- Covers the motor of a spray pump and carries the pump under a tank.
- Datum: the pump's axis and the rear face of the motor's 66 mm flange.
- Motor behind the flange: up to 46 mm across for 52 mm; a 13 mm cable spigot then runs to 63 mm.
- Flange and pump body have four screw holes on a 29.5 mm radius, at 45° to the tank. The 2.9 x 16 mm tapping screws stand 8.5 mm out of the datum face.
- Tank: two M5 threaded inserts with faces 39 mm from the axis, 24 mm behind the datum and 38 mm to each side. They scatter by about a millimetre.
- The pump's place is set by its pipe joint, not by these inserts.
- Load: the pump's weight of under 1 kg, vibration, and 0.3 N m of motor torque.
- Fertiliser, hosing; 4,000 a year.

One moulding can be both cap and bracket. Glass-filled polypropylene resists fertiliser and is stiff enough for a pump this light.

The cup is 66 mm across and 63 mm long, drawn along its axis. Its bore starts at 60.4 mm, which clears the motor and leaves a wall of about 2.5 mm at the mouth. Four bosses inside hold the tapping screws in 12 mm deep pilot holes. The cable spigot leaves through a 14 mm hole in the end. The 0.5 mm gap round it lets hose water in, and the pump's axis lies level, so in a cup without a drain it would stand 16 mm up the motor. Two notches in the rim, 6 mm wide and 5 mm deep, let it out, and the mould forms them without a side core. They lie 30° to either side of the line away from the tank: the tank's wall slopes by 30°, so one notch is at the lowest point on the right pump and the other on the left pump. The little that stays behind a screw boss doesn't reach the motor.

The lugs stick out sideways, so the mould parts through their middle, 24 mm behind the flange, and everything drafts away from that plane. Each lug is 4 mm thick and two ribs tie the pair to the cup. Their holes would need side cores, so they are drilled afterwards. At 7 mm for an M5 screw they give 1 mm of freedom all round: the pipe joint is tightened first and the lugs follow. Five shallow flutes mark the outside.

CAD program (FreeCAD, mm):

```python
"""Pump housing. z runs along the pump's axis from its inlet, and the brief's datum face lies at z = 44; y points to the tank."""

import FreeCAD as App
import Part
from FreeCAD import Vector
import math

DRAFT = 0.7
WALL = 2.5
PUMP_D = 66
PUMP_L = 107
VOLUTE_L = 40
PUMP_FLANGE = 4
PUMP_SCREWS_R = 29.5
PUMP_SCREWS = (45, 135, 225, 315)
PUMP_STAND, FLUTES, FLUTE = 40, (30, 150, 210, 270, 330), (12, 37, 0.6)
DRAINS, DRAIN = (240, 300), (6, 5)  # the lowest points of the right and the left pump; width and depth
PUMP_LUG_Z = 68
PUMP_LUG_X = 38
INSERT_FLANGE = 1
O = Vector(0, 0, 0)
X = Vector(1, 0, 0)
Y = Vector(0, 1, 0)
Z = Vector(0, 0, 1)
BOTH = (1, -1)


def slope(angle):
    return math.tan(math.radians(angle))


def prism(x0, x1, y0, y1, z0, z1, draft):
    """A block from z0 to z1, narrowing by the draft as it goes."""
    h = abs(z1 - z0)
    d = h * slope(draft)
    s = 1 if z1 > z0 else -1
    # makeWedge narrows along y, so the block is made lying down and then turned up or down
    low, high = sorted((-s * y0, -s * y1))
    solid = Part.makeWedge(x0, 0, low, low + d, x0 + d, x1, h, high, high - d, x1 - d)
    return solid.rotated(O, X, s * 90).translated(Vector(0, 0, z0))


def cone(at, d, length, draft):
    return Part.makeCone(d / 2, d / 2 - length * slope(draft), length, at, Z)


def pump_housing_room():
    room = cone(Vector(0, 0, VOLUTE_L + PUMP_FLANGE), PUMP_D - 5.6, PUMP_L - VOLUTE_L - PUMP_FLANGE - WALL, DRAFT)
    return room.rotated(O, Z, PUMP_SCREWS[0])  # the seam lies behind a screw boss


def pump_housing_bores():
    return [Part.makeCylinder(7 / 2, 5, Vector(s * PUMP_LUG_X, PUMP_STAND - INSERT_FLANGE, PUMP_LUG_Z), -Y) for s in BOTH]  # wide, so that the union sets the pump's place


def pump_housing_moulding():
    r, z0, foot = PUMP_D / 2, VOLUTE_L + PUMP_FLANGE, PUMP_STAND - INSERT_FLANGE

    lower = Part.makeCone(r - 0.3, r, PUMP_LUG_Z - z0, Vector(0, 0, z0))
    upper = Part.makeCone(r, r - 0.5, PUMP_L - PUMP_LUG_Z, Vector(0, 0, PUMP_LUG_Z))
    housing = lower.fuse(upper).removeSplitter()
    housing = housing.makeFillet(3, [e for e in housing.Edges if e.CenterOfMass.z > PUMP_L - 0.1])
    housing = housing.rotated(O, Z, 90)

    flute = Part.makeBox(5, FLUTE[0], FLUTE[1] + 10, Vector(r - 4, -FLUTE[0] / 2, PUMP_L - FLUTE[1]))
    flute = flute.makeFillet(5, [e for e in flute.Edges if e.BoundBox.XLength > 4])
    flute = flute.cut(cone(Vector(0, 0, PUMP_LUG_Z), PUMP_D - 2 * FLUTE[2], PUMP_L, 0.75).rotated(O, Z, 180))
    housing = housing.cut([flute.rotated(O, Z, angle) for angle in FLUTES])

    lugs = []
    for s in BOTH:
        half = [(PUMP_LUG_X + 6.5, PUMP_LUG_Z), (PUMP_LUG_X + 6.4, PUMP_LUG_Z + s * 5), (20, PUMP_LUG_Z + s * 20)]
        corners = [Vector(x, 0, z) for x, z in half + [(-x, z) for x, z in half[::-1]]]
        lug = Part.Face(Part.makePolygon(corners + corners[:1])).extrude(Y * 50)
        lugs.append(prism(-50, 50, foot - 4, foot, PUMP_LUG_Z, PUMP_LUG_Z + s * 21, 0.55).common(lug))
        for x in (-17, 17):
            lugs.append(prism(x - 1.4, x + 1.4, 26, foot - 2, PUMP_LUG_Z, PUMP_LUG_Z + s * 19, DRAFT))
    housing = housing.multiFuse(lugs).removeSplitter()
    housing = housing.cut(pump_housing_room())

    boss = cone(Vector(PUMP_SCREWS_R + 0.3, 0, z0), 5.8, PUMP_L - z0 - 1.5, -0.5)
    boss = boss.common(Part.makeCylinder((PUMP_D - 3) / 2, PUMP_L, Vector(0, 0, z0)))
    hole = cone(Vector(PUMP_SCREWS_R, 0, z0), 2.45, 12, 0.55)
    housing = housing.multiFuse([boss.rotated(O, Z, angle) for angle in PUMP_SCREWS]).removeSplitter()
    housing = housing.cut([hole.rotated(O, Z, angle) for angle in PUMP_SCREWS])

    housing = housing.cut(Part.makeCylinder(14 / 2, WALL, Vector(0, 0, PUMP_L), -Z))
    drain = prism(r - 5, r + 1, -DRAIN[0] / 2, DRAIN[0] / 2, z0, z0 + DRAIN[1], DRAFT)
    return housing.cut([drain.rotated(O, Z, angle) for angle in DRAINS])


housing = pump_housing_moulding().cut(pump_housing_bores())

result = housing.removeSplitter()
Part.show(result)
```
